Cooling air enters a bench instrument from below, through pairs of openings in its floor that also serve for changing the fans. Each pair needs a removable cover that lets the air in but keeps fingers from the fans and the mains parts above. The openings measure 124 x 76 mm and are centred 100 mm either side of the cover's middle; M4 threads lie on the same centreline, at the middle and 170 mm either side. The floor is 13 mm above the bench, and two round feet of 54 mm diameter stand 185 mm either side of the middle and 70 mm off the centreline. The cover bears only its own weight, may get wet from spills, and is needed 1,200 times a year.

A flat plate is enough here, because the cover only has to bridge two holes and pass air. It is laser-cut from 1.5 mm DC01 steel and powder-coated; the thin sheet leaves 11.5 mm above the bench for the air to flow in.

- At 352 x 86 mm it overlaps the openings by 5 mm along their long sides and 14 mm at the outer ends, where the end screws sit.
- Each opening gets 11 slots of 7 x 70 mm with 4 mm webs. A 12 mm test finger cannot enter, yet 11 x 480 mm² = 53 cm² stays open, over half of the opening.
- The slots stop short of the middle and the ends, which leaves solid sheet round all three screws.
- The corners are rounded to 5 mm. That leaves 2.9 mm to the feet, where a square corner would leave 1.5 mm.

The model, in CadQuery:

```python
"""Fan hatch. z = 0 is the bench; the cover's middle lies at x = 0, y = -133."""

import cadquery as cq

PAN_Z = 13
THIN = 1.5
M4_CLEAR = 4.5


def pair(a, b):
    return [(-a, b), (a, b)]


HATCH = (352, 86)
HATCH_Y = 133
HATCH_OPENING_X = 100
HATCH_SCREWS = [(x, -HATCH_Y) for x in (-170, 0, 170)]

hatch = (
    cq.Workplane("XY", origin=(0, 0, PAN_Z))
    .pushPoints([(0, -HATCH_Y)])
    .rect(*HATCH)
    .extrude(-THIN)
    .edges("|Z")
    .fillet(5)
)

# intake
hatch = (
    hatch.pushPoints([(x + 11 * k, y) for x, y in pair(HATCH_OPENING_X, -HATCH_Y) for k in range(-5, 6)])
    .slot2D(70, 7, 90)
    .cutBlind(-THIN)
)

hatch = hatch.pushPoints(HATCH_SCREWS).circle(M4_CLEAR / 2).cutBlind(-THIN)

result = hatch
```
